We need a small thumb knob for the lever of a jewellery clasp, 150 a year. It is the piece people touch each time they open the clasp, so it should be pleasant under a thumb and worth looking at.

Datum is the flat end of the bronze lever, about 3.4 by 3.2 mm, with x pointing outward. A round peg, 2.85 mm in diameter and 3.3 mm long, stands in the middle of that face. The knob goes over the peg and must sit tight against the face.

The thumb pushes across the peg, normally with less than 12 N, and in a clumsy moment with 50 N about 4 mm out. Expect sweat and rain. Keep it within 4 mm of the peg's axis, so that it clears the hook's back.

Ornament this fine, in this number, suits lost-wax casting. I use phosphor bronze, silver-plated, which also welds well to a bronze lever.

A blind hole, 3 mm wide and 3.6 mm deep, gives 0.15 mm play on the peg and 0.3 mm beyond its end, so the foot seats on the lever's face before the peg bottoms.

The grip is a bulb, 6.4 mm at its widest and 2.7 mm out from the foot, with ten rounded ribs. The grooves between them are about 0.4 mm deep: enough to feel, and shallow enough for the wax to spring out of a two-part die. The bulb narrows to 4.6 mm at the foot, which still leaves about 0.5 mm of metal round the hole in the grooves.

Beyond the bulb come a ring of eight beads and a small orb, 8 mm out in all. They are there for looks.

CAD program (FreeCAD, mm):

```python
"""Crown. Along x from its foot: a ribbed bulb, a ring of beads and an orb."""

from math import cos, radians, sin
import FreeCAD as App
import Part
from FreeCAD import Vector

POINT = 0.3  # a drill's point by its diameter
CROWN = [(0, 4.6), (0.9, 5.6), (2.7, 6.4), (4.6, 5.6), (5.8, 4)]  # along, across
CROWN_RIBS, CROWN_BEADS, CROWN_L = 10, 8, 8
PEG_HOLE = 3
PEG_SOCKET = 3.6

X = Vector(1, 0, 0)


def polar(along, radius, angle):
    return Vector(along, radius * cos(radians(angle)), radius * sin(radians(angle)))


drilled = True

sections = []
for along, across in CROWN:
    rib = 360 / CROWN_RIBS
    arcs = []
    for k in range(CROWN_RIBS):
        arc = Part.Arc(
            polar(along, 0.44 * across, (k - 0.5) * rib),
            polar(along, across / 2, k * rib),
            polar(along, 0.44 * across, (k + 0.5) * rib),
        )
        arcs.append(arc.toShape())
    sections.append(Part.Wire(arcs))
crown = Part.makeLoft(sections, True, False, False, 8)

ring = CROWN[-1][0] + 0.3
crown = crown.fuse(Part.makeCylinder(2.3, 1.4, Vector(ring - 0.7, 0, 0), X))
bead = Part.makeSphere(0.72, Vector(ring, 0, 2), X)
crown = crown.fuse([bead.rotated(Vector(0, 0, 0), X, k * 360 / CROWN_BEADS) for k in range(CROWN_BEADS)])
crown = crown.fuse(Part.makeSphere(1.2, Vector(CROWN_L - 1.2, 0, 0), X))

if drilled:
    socket = Part.makeCylinder(PEG_HOLE / 2, PEG_SOCKET, Vector(0, 0, 0), X)
    socket = socket.fuse(Part.makeCone(PEG_HOLE / 2, 0, POINT * PEG_HOLE, Vector(PEG_SOCKET, 0, 0), X))
    crown = crown.cut(socket)

result = crown
Part.show(result)
```
